An omni wheel has two rows of five rollers, and each row needs a lid that shuts its roller pins in. One lid should serve both sides. Datum: the axle and the plane of the row, where the lid meets the hub.

- Pins: 2 x 24 mm, in the plane, tangent at 22.5 mm from the axle and 72° apart. They carry rollers 13 mm across and 20 long.
- Hub: 2 mm pegs, 2 high, at radius 15.6, midway between rollers.
- Screws: M2 x 8 with heads 4 x 1.6 mm, at radius 23.3, midway between rollers. Their nuts sit 2.2 mm behind the plane and are 2.2 high.
- On the axle stands a 13 mm washer, 7.75 high, on one side of the wheel and a 12 mm coupling on the other. The lid must come off past either.
- The wheel rolls at radius 29; the lid must not touch the floor.
- Height up to 10 mm. A roller may see 97 N.
- 6,000 a year, for indoor use.

One moulding for both sides means one tool for 6,000 pieces, in glass-filled nylon for stiff arms. It parts in the row's plane and needs no slides.

The bore is 13.3 mm, so the lid slides off over the washer or the coupling once its five screws are out. The boss round it is 7.75 mm high, level with the washer.

Five arms, 5 mm thick, hold the outer halves of the pin grooves. Between them the bays are 20.5 mm wide, which leaves a roller 0.5 mm of end play. The arms round off to radius 28.2 and stay 0.8 mm off the floor.

The screw heads seat 3.2 mm above the plane and are sunk in the arms. An 8 mm screw then reaches 2.6 mm past the nut's seat, right through the nut. Holes of 2.3 mm fit over the pegs. Cells between the bore and the rim avoid thick plastic.

The model, in FreeCAD:

```python
"""Wheel cover. The outer halves of a row's arms; z = 0 is the row's plane."""

import math
import FreeCAD as App
import Part
from FreeCAD import Vector

WHEEL_R = 29
ROLLERS = 5
ROLLER_D = 13
ROLLER_AT = WHEEL_R - ROLLER_D / 2
PIN_D, PIN_L, GROOVE_PLAY = 2, 24, (0.2, 0.4)  # across and along
ARM_R, ARM_T = 28.2, 5  # rim, which stays off the floor beside a loaded roller; half thickness
BAY_W, BAY_FLOOR, BAY_CORNER, HUB_R = 20.5, 14.4, 4.2, 15.4  # a roller's bay and the hub under it
DRAFT = 1
ARM_SCREW_R, ARM_SCREW_HOLE, HEAD_BORE, HEAD_SEAT = 23.3, 2.4, 4.3, 3.2
PEG_R, PEG_D, PEG_H, PEG_PLAY = 15.6, 2, 2, 0.3
WALL = 2
RIB = 1.4
CELL_R = 0.6
FACE_KNEE, COVER_BOSS, COVER_H = (12.5, 5.9), 19, 7.75  # the face rises to a boss
COVER_BORE = 13.3  # passes over the cup washer or the coupling, so that a cover comes off by its own five screws
STEP = 360 / ROLLERS
EDGE = 0.3
LEAN = math.tan(math.radians(DRAFT))
O, X, Z = Vector(0, 0, 0), Vector(1, 0, 0), Vector(0, 0, 1)


def outline(z, arcs):
    """A closed wire at height z along arcs (x, y, radius, from angle, to angle), with lines across the gaps."""
    runs = []
    for x, y, r, start, end in arcs:
        angles = [math.radians(a) for a in (start, (start + end) / 2, end)]
        runs.append([Vector(x + r * math.cos(a), y + r * math.sin(a), z) for a in angles])
    edges = []
    for i, run in enumerate(runs):
        last = runs[i - 1][-1]
        if last.distanceToPoint(run[0]) > 1e-6:
            edges.append(Part.makeLine(last, run[0]))
        edges.append(Part.Arc(*run).toShape())
    return Part.Wire(edges)


def corner_arc(before, corner, after, radius):
    """The arc that rounds the corner between two lines."""
    u, v = (before - corner).normalize(), (after - corner).normalize()
    half = u.getAngle(v) / 2
    reach = radius / math.tan(half)
    middle = corner + (u + v).normalize() * (radius / math.sin(half) - radius)
    return Part.Arc(corner + u * reach, middle, corner + v * reach)


def roller_bays(height, hub_lean):
    """The five bays of a row, from its plane up to height: the arms stand between them, the first on +x."""
    x0, x1 = BAY_FLOOR + BAY_CORNER, BAY_FLOOR + WHEEL_R - BAY_CORNER
    y = BAY_W / 2 - BAY_CORNER

    def plan(z):
        r = BAY_CORNER + z * LEAN
        return outline(z, [(x1, y, r, 0, 90), (x0, y, r, 90, 180), (x0, -y, r, 180, 270), (x1, -y, r, 270, 360)])

    bay = Part.makeLoft([plan(0), plan(height)], True, True)
    bay = bay.cut(Part.makeCone(HUB_R, HUB_R + hub_lean * height, height))
    return [bay.rotated(O, Z, STEP * (i + 0.5)) for i in range(ROLLERS)]


def roller_places():
    """A row's rollers in its plane, each with z along its pin."""
    lying = App.Placement(Vector(ROLLER_AT, 0, 0), App.Rotation(X, 90))
    return [App.Placement(O, App.Rotation(Z, STEP * (i + 0.5))) * lying for i in range(ROLLERS)]


def pin_grooves():
    length = PIN_L + GROOVE_PLAY[1]
    groove = Part.makeCylinder((PIN_D + GROOVE_PLAY[0]) / 2, length, Vector(0, 0, -length / 2))
    return [groove.transformed(place.toMatrix()) for place in roller_places()]


def cored_cells(inner, depth):
    """Five cells between ribs, which keep the hub's walls even."""
    corner = WALL / 2
    half = STEP / 2
    # the centres of the corners, as radius and angle from the cell's middle
    far, near = HUB_R - WALL - corner, inner + corner
    far_a = half - math.degrees(math.asin((RIB / 2 + corner) / far))
    near_a = half - math.degrees(math.asin((RIB / 2 + corner) / near))
    far_x, far_y = far * math.cos(math.radians(far_a)), far * math.sin(math.radians(far_a))
    near_x, near_y = near * math.cos(math.radians(near_a)), near * math.sin(math.radians(near_a))

    def plan(z):
        r = corner - z * LEAN
        return outline(z, [
            (0, 0, far + r, -far_a, far_a),
            (far_x, far_y, r, far_a, half + 90),
            (near_x, near_y, r, half + 90, 180 + near_a),
            (0, 0, near - r, near_a, -near_a),
            (near_x, -near_y, r, 180 - near_a, 270 - half),
            (far_x, -far_y, r, 270 - half, 360 - far_a),
        ])

    cell = Part.makeLoft([plan(0), plan(depth)], True, True)
    cell = cell.makeFillet(CELL_R, [e for e in cell.Edges if e.CenterOfMass.z > depth - 0.001])
    return [cell.rotated(O, Z, STEP * (i + 0.5)) for i in range(ROLLERS)]


boss, bore = COVER_BOSS / 2, COVER_BORE / 2

rim = Vector(ARM_R - ARM_T, 0, ARM_T)
knee = Vector(FACE_KNEE[0], 0, FACE_KNEE[1])
shoulder = Vector(boss, 0, COVER_H)
lip = Vector(bore + COVER_H * LEAN, 0, COVER_H)
foot = Vector(bore, 0, 0)
outer = Vector(ARM_R, 0, 0)

knee_arc = corner_arc(rim, knee, shoulder, ARM_T)
boss_arc = corner_arc(knee, shoulder, lip, WALL / 2)
lip_top = lip + (shoulder - lip).normalize() * EDGE
lip_bore = lip + (foot - lip).normalize() * EDGE
diagonal = ARM_T * math.sqrt(0.5)
rim_arc = Part.Arc(outer, Vector(ARM_R - ARM_T + diagonal, 0, diagonal), rim)

section = Part.Wire([
    Part.makeLine(rim, knee_arc.StartPoint),
    knee_arc.toShape(),
    Part.makeLine(knee_arc.EndPoint, boss_arc.StartPoint),
    boss_arc.toShape(),
    Part.makeLine(boss_arc.EndPoint, lip_top),
    Part.makeLine(lip_top, lip_bore),
    Part.makeLine(lip_bore, foot),
    Part.makeLine(foot, outer),
    rim_arc.toShape(),
])
cover = Part.Face(section).revolve(O, Z, 360)
cover = cover.cut(roller_bays(COVER_H, -LEAN))
cover = cover.cut(cored_cells(bore + WALL, FACE_KNEE[1] - WALL))
cover = cover.cut(pin_grooves())

screw_hole = Part.makeCylinder(ARM_SCREW_HOLE / 2, HEAD_SEAT, Vector(ARM_SCREW_R, 0, 0))
head_bore = Part.makeCone(HEAD_BORE / 2, HEAD_BORE / 2 + ARM_T * LEAN, ARM_T, Vector(ARM_SCREW_R, 0, HEAD_SEAT))
peg_hole = Part.makeCylinder((PEG_D + PEG_PLAY) / 2, PEG_H + 1, Vector(PEG_R, 0, 0))
for hole in (screw_hole, head_bore, peg_hole):
    cover = cover.cut([hole.rotated(O, Z, STEP * i) for i in range(ROLLERS)])

result = cover.removeSplitter()
Part.show(result)
```
